A servo needs this reduction wheel, which sits on a steel pinion and turns it. Take the pinion's shoulder, Ø5.1, as height 0; dimensions in mm.

- Above the shoulder the pinion has a stub 1.3 high: 10 teeth, module 0.4, shifted +0.4, cut down to Ø4.6. The wheel must never slip on it.
- A fixed thrust boss, Ø3.4, comes down from above to 1.4.
- Driving pinion: axis 5.85 away, 8 teeth, module 0.3, 20°, shifted +0.45, tip Ø3.2, at 0 to 2.75. The ratio is 31:8.
- Other gears turn below -0.5 and above 2.75, overlapping this wheel in plan.
- The driving pinion stands on a fixed post, Ø3, which ends at -0.3 and reaches 0.4 under this wheel's teeth.
- A Ø5.9 shaft stands 8.0 from the axis.
- 0.16 N·m at stall, 300 rpm, greased; runs against hardened steel.
- 120,000 per year.

The ratio and centre distance settle the teeth: 31 of module 0.3, shifted -0.45, with a 9.55 mm tip circle that clears the shaft by 0.28 mm. Height is the scarce thing. A face of 2.3 mm leaves 0.5 mm to the gears below, 0.3 to the driving pinion's post and 0.45 above.

Stall puts 34 N on the teeth. Taken by one tooth at its tip, that gives about 290 MPa at the root, close to the 310 or so at which this brass yields. Brass is still chosen, because it cuts fast and runs well on hardened steel. Shock loads are its weak point.

The hole copies the stub's teeth, 0.02 mm tight across the tips and 0.015 across each tooth, so torque passes through tooth flanks and not by friction alone. It is broached from a 3.8 mm pilot, and a countersink at its mouth lets the wheel seat squarely on the shoulder. A conical recess, 7.4 mm wide and 1 mm deep, makes room for the thrust boss to reach the pinion's end.

The model, in build123d:

```python
"""Third wheel. The pinion's shoulder, height 0 in the brief, lies at Z = 23.2 here."""

from math import acos, cos, pi, radians, sin, tan
from typing import NamedTuple
from build123d import *

class Teeth(NamedTuple):
    count: int
    module: float
    shift: float
    tip_d: float

    @property
    def root_d(self):
        return self.module * (self.count - 2.5 + 2 * self.shift)


PRESSURE_ANGLE, BACKLASH = 20, 0.015  # degrees, and mm off the thickness of each gear's teeth
WHEEL_3 = Teeth(31, 0.3, -0.45, 9.55)
PINION_3 = Teeth(10, 0.4, 0.4, 5.1)
STUB_PRESS = 0.02
STUB_SINK = 0.05
BREAK = 0.1
WHEEL_3_Z, RECESS_3_D = (23.2, 25.5), 7.4
PINION_3_Z, STUB_3_D, PILOT_3_D = (17.4, 24.5), 4.6, 3.8


def level(z):
    return Plane.XY.offset(z)


def polar(r, angle):
    return r * cos(angle), r * sin(angle)


def half_tooth(teeth, r):
    """Half the angle, in radians, that an involute tooth spans at radius r."""
    pressure = radians(PRESSURE_ANGLE)
    pitch_d = teeth.module * teeth.count
    thickness = teeth.module * (pi / 2 + 2 * teeth.shift * tan(pressure)) - BACKLASH
    roll = acos(min(pitch_d / 2 * cos(pressure) / r, 1))
    return thickness / pitch_d + (tan(pressure) - pressure) - (tan(roll) - roll)


def toothed(teeth, tip_d=None, root_d=None):
    """The outline of a spur gear with a tooth on +X."""
    tip, root = (tip_d or teeth.tip_d) / 2, (root_d or teeth.root_d) / 2
    base = teeth.module * teeth.count / 2 * cos(radians(PRESSURE_ANGLE))
    foot = base if base > root + 0.03 else root
    radii, step = (foot, (foot + tip) / 2, tip), 2 * pi / teeth.count
    with BuildSketch() as outline:
        with BuildLine():
            for turn in (k * step for k in range(teeth.count)):
                up, down = ([polar(r, turn + side * half_tooth(teeth, r)) for r in radii] for side in (-1, 1))
                start, end, following = (polar(root, a) for a in (turn - half_tooth(teeth, foot), turn + half_tooth(teeth, foot), turn + step - half_tooth(teeth, foot)))
                if foot > root:
                    Line(start, up[0])
                    Line(down[0], end)
                ThreePointArc(*up)
                ThreePointArc(up[2], polar(tip, turn), down[2])
                ThreePointArc(*down)
                ThreePointArc(end, polar(root, turn + step / 2), following)
        make_face()
    return outline.sketch


def turned(points):
    """Half a section through (diameter, level) points, for a revolve about Z."""
    with BuildSketch(Plane.XZ) as section:
        with BuildLine():
            Polyline([(d / 2, z) for d, z in points], close=True)
        make_face()
    return section.sketch


def tooth_gaps(teeth):
    """The ring of tooth gaps that is cut from a gear's blank."""
    with BuildSketch() as gaps:
        Circle(teeth.tip_d / 2 + 0.5)
        add(toothed(teeth, teeth.tip_d + 0.02), mode=Mode.SUBTRACT)
    return gaps.sketch


def spotted(d, mouth_z, way):
    """The section of a 90 degree countersink that runs up (1) or down (-1) from its mouth."""
    return turned([(0, mouth_z), (d, mouth_z), (0, mouth_z + way * d / 2)])


def rim(d, z0, z1):
    """A turned diameter with both edges broken."""
    return [(d - 2 * BREAK, z0), (d, z0 + BREAK), (d, z1 - BREAK), (d - 2 * BREAK, z1)]


WHEEL_3_BLANK = [*rim(WHEEL_3.tip_d, *WHEEL_3_Z), (RECESS_3_D, WHEEL_3_Z[1]), (RECESS_3_D - 2 * (WHEEL_3_Z[1] - PINION_3_Z[1]), PINION_3_Z[1])]


def spur_gear(blank, teeth, hole, *hollows):
    """A turned blank with its teeth, a hole of that outline through it, and turned hollows of those sections."""
    low, high = min(z for _, z in blank), max(z for _, z in blank)
    with BuildPart() as gear:
        revolve(turned([(0, blank[0][1]), *blank, (0, blank[-1][1])]))
        extrude(level(low) * tooth_gaps(teeth), high - low, mode=Mode.SUBTRACT)
        extrude(level(low) * hole, high - low, mode=Mode.SUBTRACT)
        for section in hollows:
            revolve(section, mode=Mode.SUBTRACT)
    return gear.part


def stub_hole(pinion, stub_d, pilot_d):
    """A wheel's toothed hole: the stub's outline, tight on tips and flanks, cut from a drilled pilot."""
    return toothed(pinion._replace(shift=pinion.shift - STUB_PRESS / pinion.module), stub_d - STUB_PRESS, pilot_d)


result = spur_gear(WHEEL_3_BLANK, WHEEL_3, stub_hole(PINION_3, STUB_3_D, PILOT_3_D), spotted(STUB_3_D + STUB_SINK, WHEEL_3_Z[0], 1))
```
